Please design the wheel body for a pressure washer's cart, 100,000 a year. Distances run outward from the end of the frame's axle bush.

- Axle: 11.8 mm diameter, ending at 47 mm. A 20 mm retaining clip on it starts at 42.8 mm.
- Tyre: a separate rubber ring, 240 mm outside, snapped on. Its seat is 233.2 mm in diameter, from 2.9 to 48.1 mm. An inner lip reaches in to 225.2 mm, and an outer flange covers the face in to 166 mm.
- Load: 450 N at a kerb, at walking pace.

Clip and axle end should not catch on clothing or gates. Expect rain, sun, detergent and no greasing.

The body is one moulding in UV-stabilised PP, as plain PP turns brittle in the sun: it needs no paint, and it runs on the steel axle without grease. Over a 42 mm hub the load is 450 / (11.8 × 42) = 0.9 MPa on average. The bore is drilled straight to 12.1 mm after moulding, since a drafted bore would carry on one end only.

The drum and face are 3 mm shells, open at the back so that the core can leave. Five ribs, about 2.4 mm thick at the face, tie the hub to the drum. Five sunk sectors, 7 mm deep, leave the spokes standing between them; the wall behind follows them, so the thickness stays even.

The drum is 233.4 mm in diameter at the back, a little over the tyre's seat, and tapers toward the face. A raised ring at 166 mm meets the edge of the tyre's flange. The hub's face lies 6 mm down in a recess, which hides the clip and the axle's end.

The model, in FreeCAD:

```python
"""Wheel. z runs outward from the hub's inner end, 0.5 mm beyond the end of the axle bush."""

from math import asin, cos, degrees, radians, sin, tan
import FreeCAD as App
import Part
from FreeCAD import Vector


def polar(radius, angle, z=0):
    return Vector(radius * cos(radians(angle)), radius * sin(radians(angle)), z)


WHEEL_R = 120
WHEEL_W = 50
WHEEL_WALL = 3
WHEEL_BORE = 12.1
RIM_R, DISH_R, CAP_R, CAP_RECESS_R, DISH_Z, CAP_Z, HUB_Z = 83, 73, 32, 17, 41, 48, 42
SPOKES, POCKET_ANGLE, POCKET_START, POCKET_R, POCKET_DEPTH = 5, 42, 54, (38, 69), 7
TYRE_WALL = 2.4
TREAD_DEPTH = 1
DRUM_R = WHEEL_R - TREAD_DEPTH - TYRE_WALL


def outline(corners):
    """A face from (r, z) or (r, z, corner radius) points, the last one sharp."""
    # in the YZ plane, which puts the seams of the revolved faces inside a rib
    points = [Vector(0, c[0], c[1]) for c in corners]
    edges = []
    last = points[-1]
    for i, point in enumerate(points):
        start = end = point
        if corners[i][2:]:
            radius = corners[i][2]
            back = (points[i - 1] - point).normalize()
            ahead = (points[(i + 1) % len(points)] - point).normalize()
            half = back.getAngle(ahead) / 2
            start = point + back * (radius / tan(half))
            end = point + ahead * (radius / tan(half))
            middle = point + (back + ahead).normalize() * (radius / sin(half) - radius)
        edges.append(Part.LineSegment(last, start).toShape())
        if corners[i][2:]:
            edges.append(Part.Arc(start, middle, end).toShape())
        last = end
    return Part.Face(Part.Wire(edges))


def revolved(profile):
    """A solid about z from (r, z) or (r, z, corner radius) points."""
    return outline(profile).revolve(Vector(0, 0, 0), Vector(0, 0, 1), 360)


def around(body, start):
    """One copy of a body per spoke, the first turned to the start angle."""
    return Part.makeCompound([
        body.rotated(Vector(0, 0, 0), Vector(0, 0, 1), start + 360 / SPOKES * k)
        for k in range(SPOKES)
    ])


def sector(grow, z):
    """The rounded outline of a pocket at a height, grown on all sides."""
    inner, outer = POCKET_R[0] + 2, POCKET_R[1] - 2  # radii of the corner centres
    side = POCKET_ANGLE / 2
    a, b = side - degrees(asin(2 / inner)), side - degrees(asin(2 / outer))

    def corner(radius, angle, direction):
        return polar(radius, angle, z) + polar(2 + grow, direction)

    def mirrored(point):
        return Vector(point.x, -point.y, point.z)

    inner_end = polar(POCKET_R[0] - grow, a, z)
    inner_mid = corner(inner, a, (a + side + 270) / 2)
    inner_side = corner(inner, a, side + 90)
    outer_side = corner(outer, b, side + 90)
    outer_mid = corner(outer, b, (b + side + 90) / 2)
    outer_end = polar(POCKET_R[1] + grow, b, z)
    curves = [
        Part.Arc(mirrored(inner_end), mirrored(inner_mid), mirrored(inner_side)),
        Part.LineSegment(mirrored(inner_side), mirrored(outer_side)),
        Part.Arc(mirrored(outer_side), mirrored(outer_mid), mirrored(outer_end)),
        Part.Arc(mirrored(outer_end), Vector(POCKET_R[1] + grow, 0, z), outer_end),
        Part.Arc(outer_end, outer_mid, outer_side),
        Part.LineSegment(outer_side, inner_side),
        Part.Arc(inner_side, inner_mid, inner_end),
        Part.Arc(inner_end, Vector(POCKET_R[0] - grow, 0, z), mirrored(inner_end)),
    ]
    return Part.Wire([curve.toShape() for curve in curves])


def pockets(grow, floor, top):
    """The sunk sectors between the spokes."""
    draft = (top - floor) * tan(radians(3))
    pocket = Part.makeLoft([sector(grow - draft, floor), sector(grow, top)], True, True)
    return around(pocket, POCKET_START)


w, back, face, hub = WHEEL_WALL, TYRE_WALL, WHEEL_W - TYRE_WALL, WHEEL_BORE / 2
wheel = revolved([
    (hub, 0), (hub + w, 0), (hub + w + 0.5, HUB_Z - w), (CAP_RECESS_R + w - 1, HUB_Z - w),
    (CAP_RECESS_R + w, CAP_Z - w), (CAP_R - w, CAP_Z - w), (CAP_R - w + 1, DISH_Z - w),
    (DISH_R + 2, DISH_Z - w), (RIM_R - 1, face - w), (DRUM_R - w - 0.5, face - w, 2),
    (DRUM_R - w + 0.1, back), (DRUM_R + 0.1, back), (DRUM_R - 0.4, face, 4), (RIM_R, face),
    (RIM_R - 0.2, WHEEL_W), (RIM_R - 2.5, WHEEL_W), (DISH_R, DISH_Z), (CAP_R + 1, DISH_Z),
    (CAP_R, CAP_Z, 2), (CAP_RECESS_R, CAP_Z, 1), (CAP_RECESS_R - 1, HUB_Z), (hub, HUB_Z),
])
floor = DISH_Z - POCKET_DEPTH
wheel = wheel.fuse(pockets(w, floor - w, DISH_Z - 1)).cut(pockets(0, floor, DISH_Z))

# ridges across the sectors
ridges = []
sunk = pockets(1, floor - 2, DISH_Z)
for r in range(POCKET_R[0] + 4, POCKET_R[1] - 2, 4):
    ring = Part.makeCylinder(r + 1, 1.8, Vector(0, 0, floor - 1)).cut(
        Part.makeCylinder(r - 1, 1.8, Vector(0, 0, floor - 1))
    )
    # turned so that the seams lie between two sectors
    ring = ring.rotated(Vector(0, 0, 0), Vector(0, 0, 1), 90)
    ridges.append(ring.common(sunk))
wheel = wheel.multiFuse(ridges)

# a rib behind each spoke
profile = [
    (hub + 1, 12), (DRUM_R - 2, 12), (DRUM_R - 2, face - 1), (RIM_R - 2, face - 1),
    (DISH_R, DISH_Z - 1), (CAP_R - 1, DISH_Z - 1), (CAP_R - 1.5, CAP_Z - 1.5),
    (CAP_RECESS_R + 1.5, CAP_Z - 1.5), (CAP_RECESS_R, HUB_Z - 1), (hub + 1, HUB_Z - 1),
]
points = [Vector(x, -2, z) for x, z in profile]
rib = Part.Face(Part.makePolygon(points + points[:1])).extrude(Vector(0, 4, 0))
thin = 1.25 - (WHEEL_W - 11) * tan(radians(0.6))  # half the thickness at the drafted end
profile = [(-thin, 11), (thin, 11), (1.25, WHEEL_W), (-1.25, WHEEL_W)]
points = [Vector(0, y, z) for y, z in profile]
blade = Part.Face(Part.makePolygon(points + points[:1])).extrude(Vector(WHEEL_R, 0, 0))
wheel = wheel.fuse(around(rib.common(blade), POCKET_START + 360 / SPOKES * 0.5))

result = wheel.removeSplitter()
Part.show(result)
```
